Design the seat that carries one end of a tilt drive's cross shaft on a welding positioner's arm. The arm's wall is 6 mm plate, and the seat's face must stand 4 mm proud of it, toward the shaft. Take the shaft's centre as datum; the tilt axis lies 762 mm away, up a line at 34.65° to the horizontal. The UCF212 bearing unit has four M16 bolts on a 143 mm square that stands level, and loads them with about 20 kN. A 60 mm stop bar passes through 227 mm along the line and 77 mm off it, on the upper side. In an overrun it presses on the seat with about 90 kN. A limit switch needs two M5 screws, 215 and 265 mm along the line and 18 and 16 mm off it, on the lower side. Two per machine, 60 a year.

Bearing, stop and switch all sit on one plate, which keeps their places true to each other. The plate is 500 × 260 mm with round ends. One end is almost concentric with the shaft, and its 130 mm radius takes in the bearing's bolts, which lie 101 mm out. The stop bar's hole keeps 23 mm to the edge.

It is 16 mm thick, for the threads. The 6 mm arm wall could not hold M16 bolts; here they get about one diameter. The bar's 90 kN on 60 × 16 mm is 94 MPa, well inside S235.

The outline is laser-cut from thicker plate and let into the arm's wall. After welding, the inner face is cut to the span, since welding pulls the arms out of square; then the threads are drilled and tapped. The shaft's end stops 3 mm short of the face, and the 80 mm hole behind it lets it shift outward without rubbing on the plate.

The part in CadQuery (millimetres):

```python
"""Bearing pad. The origin is the tilt axis, not the shaft's centre, which lies at (627, -433).

The sketch's x runs to the machine's rear and its y up; they are the machine's y and z.
"""

from math import cos, radians, sin
import cadquery as cq


def polar(r, angle, centre=(0, 0)):
    return (centre[0] + r * cos(radians(angle)), centre[1] + r * sin(radians(angle)))


def swing(r, angle):
    """A place (y, z) seen from the side: r from the tilt axis, angle down and back from straight ahead."""
    return polar(r, 180 + angle)


def corners(x, y, centre=(0, 0)):
    return [(centre[0] + i * x, centre[1] + j * y) for j in (-1, 1) for i in (-1, 1)]


PAD_T = 16
PAD_SLOT = (640, 500, 260)
MODULE = 6
PINION_TEETH = 20
SECTOR_CIRCLE = 234
SHAFT_D = 60
FIRST_TOOTH = 1.5
TOOTH_STEP = 360 / SECTOR_CIRCLE
SHAFT_ANGLE = FIRST_TOOTH + 93.5 * TOOTH_STEP
SHAFT_AT = swing(MODULE * (SECTOR_CIRCLE + PINION_TEETH) / 2, SHAFT_ANGLE)
UNIT_PITCH = 143
UNIT_BOLTS = corners(UNIT_PITCH / 2, UNIT_PITCH / 2, SHAFT_AT)
LEVER_L = 38
SWITCH_SCREWS = (30, 80)
STOP_AT, ROLLER_AT = (540, 153.5), (615, 143.5)  # radius and angle, on each arm
STOP_D = 60
SWITCH_HOLES = [swing(ROLLER_AT[0] - LEVER_L - s, ROLLER_AT[1]) for s in SWITCH_SCREWS]


pad = (
    cq.Workplane("XY")
    .pushPoints([swing(PAD_SLOT[0], SHAFT_ANGLE)])
    .slot2D(PAD_SLOT[1], PAD_SLOT[2], SHAFT_ANGLE)
    .pushPoints([SHAFT_AT])
    .circle((SHAFT_D + 20) / 2)
    .pushPoints(UNIT_BOLTS)
    .circle(16 / 2)
    .pushPoints([swing(*STOP_AT)])
    .circle((STOP_D + 0.4) / 2)
    .pushPoints(SWITCH_HOLES)
    .circle(5 / 2)
    .extrude(PAD_T)
)

result = pad
```
